This part closes a 2.2 kg drone battery, carries it on two rails, locks it and gives a gloved hand its hold; 1,000 a year, in mist and dust. With z = 0 at the case's rim and y rearward, the case is 114 mm wide from y = -80 to 106, with 1.8 mm walls. The rails' ledges support at z = 0 from 57.5 mm off centre between y = ±58 and slope down 6 mm over the next 15 mm at each end; their side walls stand 64.8 mm off centre and end at y = ±110, a ceiling lies at z = 2.9, and notches in the walls at y = 94.8 to 104.2, from z = -5 up, take a lock on each side. The battery slides in toward -y, must not creep out, and should come free with at most 10 N on each side; landings treble its weight.

Plate, latches and grip can be one moulding if the plastic bends often enough without cracking. PC-ABS V0 should; it also resists fire beside the cells, and welds to a case of its own kind.

The plate is 2.5 mm thick and 129 mm wide, so it runs with 0.3 mm at each side and 0.4 mm in height. Its front corners taper by 3 mm over 10 mm to find the rails.

Each latch is a finger 3.4 mm thick and 7 mm deep, free for 49 mm. Its square barb catches the notch by 1.9 mm. As a beam with a stiff root it needs 8 N at the pad and strains about 1.1%; the root gives a little, so I expect 5 to 8 N, to be tested by cycling.

Behind the case the plate thickens to 3.8 mm round a 62 × 21 mm opening for the fingers, with a rail to pull on. Tongues 2 mm deep underneath locate the lid in the case for welding.

CAD program (CadQuery, mm):

```python
"""Battery lid. Its edges run in the guides."""

from math import radians, tan
import cadquery as cq

DRAFT = 1
CASE_HALF = 57
CASE_YS = (-80, 106)
CASE_WALL = 1.8
LID_T = 2.5
LID_HALF = 64.5
LID_NOSE = (3, 10, 1.2)
GRIP_HALF, GRIP_END_Y, GRIP_T, GRIP_HOLE = 52, 142, 3.8, (62, 21)
LATCH_W, LATCH_H, LATCH_GAP, LATCH_YS, LATCH_HEEL = 3.4, 7, 4, (74, 125), 13
BARB_YS = (95, 104)
BARB_H = 2.2
GUIDE_PLAY = 0.3


def pad(length, width, z0, z1, corner=0, draft=DRAFT):
    """A drafted block that has its sizes at z0 and narrows toward z1."""
    sections = []
    for z, less in ((z0, 0), (z1, abs(z1 - z0) * tan(radians(draft)))):
        section = cq.Sketch().rect(length - 2 * less, width - 2 * less)
        if corner:
            section = section.vertices().fillet(corner - less).reset()
        sections.append(section.moved(cq.Location((0, 0, z))))
    return cq.Workplane("XY").placeSketch(*sections).loft(ruled=True)


CASE_L, CASE_Y = CASE_YS[1] - CASE_YS[0], sum(CASE_YS) / 2


def battery_latch():
    """The right-hand finger: a deep blade with a barb, a land that leans on the guide, and a pad."""
    root, tip = LATCH_YS
    low, land = LID_T - LATCH_H, LID_HALF + GUIDE_PLAY
    back, crest = LID_HALF - LATCH_W, LID_HALF + BARB_H
    points = [(back, root - LATCH_HEEL), (LID_HALF, root - LATCH_HEEL), (LID_HALF, BARB_YS[0]), (crest, BARB_YS[1] - 2), (crest, BARB_YS[1]), (land, BARB_YS[1]),
              (land, BARB_YS[1] + 3), (LID_HALF, BARB_YS[1] + 5), (LID_HALF, tip - 10), (land, tip - 9), (land, tip), (back, tip)]
    outline = cq.Wire.makePolygon([cq.Vector(x, y, 0) for x, y in points], close=True)
    narrowed = outline.offset2D(-LATCH_H * tan(radians(0.6)), "intersection")[0]
    blade = cq.Solid.makeLoft(
        [outline.moved(cq.Location((0, 0, LID_T))), narrowed.moved(cq.Location((0, 0, low)))], True
    )
    heel = (  # its heel clears the guide's ramp
        cq.Workplane("YZ")
        .polyline([(root - LATCH_HEEL - 1, 0), (root - LATCH_HEEL - 1, low), (root - 2, low), (root - LATCH_HEEL + 1, 0)])
        .close()
        .extrude(crest)
    )
    return cq.Workplane(obj=blade).cut(heel)


aside, along, up = LID_NOSE
front, rear = CASE_YS

side = [(LID_HALF - aside, front), (LID_HALF, front + along), (LID_HALF, LATCH_YS[0] - LATCH_HEEL + 1), (LID_HALF - 1, LATCH_YS[0] - LATCH_HEEL + 1),
        (LID_HALF - 1, LATCH_YS[0] + LATCH_GAP), (LID_HALF - LATCH_W - 1, LATCH_YS[0] + LATCH_GAP), (LID_HALF - LATCH_W - 1, rear)]
grip = (
    cq.Workplane("XY", origin=(0, rear, 0))
    .rect(2 * GRIP_HALF, 2 * (GRIP_END_Y - rear))
    .extrude(LID_T)
    .edges("|Z")
    .fillet(12)
)
slot_x = LID_HALF - LATCH_W - LATCH_GAP / 2
slots = (
    cq.Workplane("XY", origin=(0, sum(LATCH_YS) / 2, 0))
    .pushPoints([(slot_x, 0), (-slot_x, 0)])
    .slot2D(LATCH_YS[1] - LATCH_YS[0], LATCH_GAP, 90)
    .extrude(LID_T)
)
lid = (
    cq.Workplane("XY")
    .polyline(side + [(-x, y) for x, y in side[::-1]])
    .close()
    .extrude(LID_T)
    .union(grip)
    .cut(slots)
)

for x in (CASE_HALF, -LID_HALF):  # lead-in under the nose
    lid = lid.cut(
        cq.Workplane("YZ", origin=(x, 0, 0))
        .polyline([(front, 0), (front + along / 2, 0), (front, up)])
        .close()
        .extrude(LID_HALF - CASE_HALF)
    )

latch = battery_latch()
lid = lid.union(latch).union(latch.mirror("YZ"))

thickening = (  # the grip is thicker behind the case
    cq.Workplane("XY", origin=(0, rear + 0.3, LID_T - GRIP_T))
    .box(2 * GRIP_HALF - 1, GRIP_END_Y - rear - 0.8, GRIP_T - LID_T, centered=(True, False, False))
    .edges("|Z and >Y")
    .fillet(11.5)
)
lid = lid.union(thickening)
lid = lid.cut(pad(*GRIP_HOLE, LID_T, -GRIP_T, 9, -DRAFT).translate((0, rear + 15, 0)))
lid = lid.union(pad(GRIP_HOLE[0], 2.2, 0, -10).translate((0, GRIP_END_Y - 8, 0)))  # finger rail

inner = CASE_HALF - CASE_WALL - 0.9  # tongues that locate it for welding
for x in (inner, -inner):
    lid = lid.union(pad(1.5, CASE_L - 20, 0, -2).translate((x, CASE_Y, 0)))
for x in (-34, 34):
    for end in (1, -1):
        lid = lid.union(pad(24, 1.5, 0, -2).translate((x, CASE_Y + end * (CASE_L / 2 - CASE_WALL - 0.9), 0)))

result = lid
```
